- Weatherproof insulating cover for the load-bearing rod of a 35 kV outdoor post; 170 kV impulse.
- Heights are from the post's base. The rod is 36 mm across and runs from 12 to 450 mm.
- Metal fittings slide on to both rod ends after the cover is in place. The earthed foot has a 46 mm barrel up to 62 mm, then a lip 40.5 mm across up to 82 mm. The live head has a lip 40.5 mm across from 413 to 419 mm, then a 52 mm neck.
- No water may reach the rod at either lip.
- Surface path from live metal to earth: at least 700 mm. Air gap: at least 320 mm.
- The post must stay within a width of 160 mm.
- Rain, sun and frost, -40 to +40 °C, without cleaning.
- Quantity: 6,000 a year.

The fittings leave 357 mm between metal and metal. That is enough air, but only half the surface path, so the cover needs sheds. HTV silicone stands sun and frost, and is injected round the rod before the fittings go on, so it bonds to the rod and leaves no gap along it.

Four sheds of 136 mm add about 80 mm of path each, and three of 100 mm add about 48 mm each. With 357 mm of length, less some 20 mm at the rounded corners, the path is about 800 mm. Small sheds stand between the large ones, so that neighbouring rims don't line up.

The sheds taper by 12 degrees on one face and 2 on the other, which lets them leave a mould split along the post. Their rims are 3 mm thick and rounded.

The trunk is 46 mm across, flush with the foot's barrel, and puts 5 mm of rubber on the rod. Both end seats are 39.5 mm, so the 40.5 mm lips stretch them tight. That stretch is only 2.5%, too little to keep water out for years by itself, so the lips go in wet with neutral RTV silicone sealant. A 57 mm cuff thickens the rubber round the live lip.

The part in OpenSCAD (millimetres):

```openscad
// Housing.

$fn = 96;

POST_HEIGHT = 465;
TRUNK_D = 46;
RUBBER_FROM = 62;
RUBBER_TO = 419;
CUFF_D = 57;
CUFF = 13;
CUFF_R = 4;  // also the fillet at the shed roots
SHED_D = 136;
SMALL_SHED_D = 100;
FIRST_SHED = 102;
SHED_PITCH = 88;
SMALL_SHED_RISE = 50;
SHED_RIM = 3;
SHED_RIM_R = 1.4;
SHED_TOP_SLOPE = 12;
SHED_UNDER_SLOPE = 2;
ROD_D = 36;
SEAT_D = 39.5;
SEAT_R = 1;
FOOT_HEIGHT = 82;
HEAD_HEIGHT = 52;

trunk = TRUNK_D / 2;
seat = SEAT_D / 2;
mouth = POST_HEIGHT - HEAD_HEIGHT;
over = 5;  // how far the bore runs past the ends

// Half section of a shed, from the axis to its rounded rim
module shed(r, z) {
    offset(r = SHED_RIM_R) offset(delta = -SHED_RIM_R)
        polygon([
            [r, z - SHED_RIM / 2],
            [r, z + SHED_RIM / 2],
            [0, z + SHED_RIM / 2 + r * tan(SHED_TOP_SLOPE)],
            [0, z - SHED_RIM / 2 - r * tan(SHED_UNDER_SLOPE)]
        ]);
}

// Trunk, cuff and sheds, with the inner corners filleted
module outside() {
    offset(r = -CUFF_R) offset(delta = CUFF_R) {
        translate([0, RUBBER_FROM])
            square([trunk, RUBBER_TO - RUBBER_FROM]);
        translate([0, RUBBER_TO - CUFF])
            square([CUFF_D / 2, CUFF]);
        for (i = [0:3])
            shed(SHED_D / 2, FIRST_SHED + i * SHED_PITCH);
        for (i = [0:2])
            shed(SMALL_SHED_D / 2, FIRST_SHED + i * SHED_PITCH + SMALL_SHED_RISE);
    }
}

// Seat for a fitting, between two heights
module seat_bore(from, to) {
    offset(r = SEAT_R) offset(delta = -SEAT_R)
        translate([-seat, from])
            square([SEAT_D, to - from]);
}

module bore() {
    translate([-ROD_D / 2, RUBBER_FROM - over])
        square([ROD_D, RUBBER_TO - RUBBER_FROM + 2 * over]);
    seat_bore(RUBBER_FROM - over, FOOT_HEIGHT);
    seat_bore(mouth, RUBBER_TO + over);
}

rotate_extrude($fn = 192)
    difference() {
        outside();
        bore();
    }
```
